Close the outer end of a handwheel's turning grip. The cap keeps rain off the screw inside and gives the palm a smooth end, but a fitter must be able to take it out with a blade to reach the screw, and put it back.

From the grip's end face: the grip is 30 mm across; its pocket is 19 mm across; a groove of 19.8 mm starts 12.5 mm down and is 3 mm wide; the screw's head begins 16.2 mm down. The head turns relative to the grip, so the cap must not touch it.

There is no load beyond the palm's push. Temperatures run from -20 to +70 °C. We need 300 a year, too few to pay for a mould.

A snap plug needs no extra fastener. Acetal springs well and machines cleanly, so the cap is turned from rod, drilled and slit.

The plug is 18.9 mm across and 15 mm long, which ends it 1.2 mm short of the screw's head. A 15.5 mm bore leaves a wall of 1.7 mm. Three cuts across it, 3 mm wide and 14 mm deep, make six fingers long enough to bend.

A bead near the tip stands 0.3 mm proud of the pocket and snaps into the groove. Its front tapers to lead in; its back slopes at 45 degrees, so that it comes out again. I estimate 0.7% strain in the fingers; the snap is still to be tested.

Outside, the cap matches the grip's 30 mm and rises to a dome 7 mm high. A notch 0.8 mm deep in its lower edge takes the blade.

The model, in CadQuery:

```python
"""Grip cap."""

import math
import cadquery as cq

FIT = 0.1  # the usual play, as of a spigot in its bore
GRIP_D = (20, 30)
GRIP_DOME = 7
GRIP_RIM = 1.5
GRIP_POCKET_D = 19
GRIP_PLUG_L = 15
BEAD_H = 0.3
BEAD_Z = 12.5
PLUG_BORE = 15.5
PLUG_SLITS, PLUG_SLIT, PRY_NOTCH = 3, (3, 14), (6, 0.8)  # cuts across the plug, and a notch for a blade: width, depth
GRIP_DOME_R = ((GRIP_D[1] / 2) ** 2 + (GRIP_DOME - GRIP_RIM) ** 2) / (2 * (GRIP_DOME - GRIP_RIM))


def plug_outline():
    """The bead has a lead-in, and a back of 45 degrees to come out again."""
    plug, bead = (GRIP_POCKET_D - FIT) / 2, GRIP_POCKET_D / 2 + BEAD_H
    return [(plug - 0.1, -GRIP_PLUG_L), (bead, -BEAD_Z - 0.9), (bead, plug - bead - BEAD_Z), (plug, -BEAD_Z), (plug, 0), (GRIP_D[1] / 2, 0)]


r, drill_point = GRIP_D[1] / 2, PLUG_BORE / 2 / math.tan(math.radians(70))
cap = (
    cq.Workplane("XZ")
    .polyline([(0, GRIP_DOME), (0, drill_point), (PLUG_BORE / 2, 0), (PLUG_BORE / 2, -GRIP_PLUG_L), *plug_outline(), (r, GRIP_RIM)])
    .radiusArc((0, GRIP_DOME), -GRIP_DOME_R)
    .close()
    .revolve(360, (0, 0, 0), (0, 1, 0))
)

slit = cq.Workplane("XY", origin=(0, 0, -GRIP_PLUG_L)).box(2 * r, *PLUG_SLIT, centered=(True, True, False))
for i in range(PLUG_SLITS):
    cap = cap.cut(slit.rotate((0, 0, 0), (0, 0, 1), i * 180 / PLUG_SLITS))

notch = cq.Workplane("XY").center(r - 1, 0).circle(PRY_NOTCH[0] / 2).extrude(PRY_NOTCH[1])
result = cap.cut(notch)
```
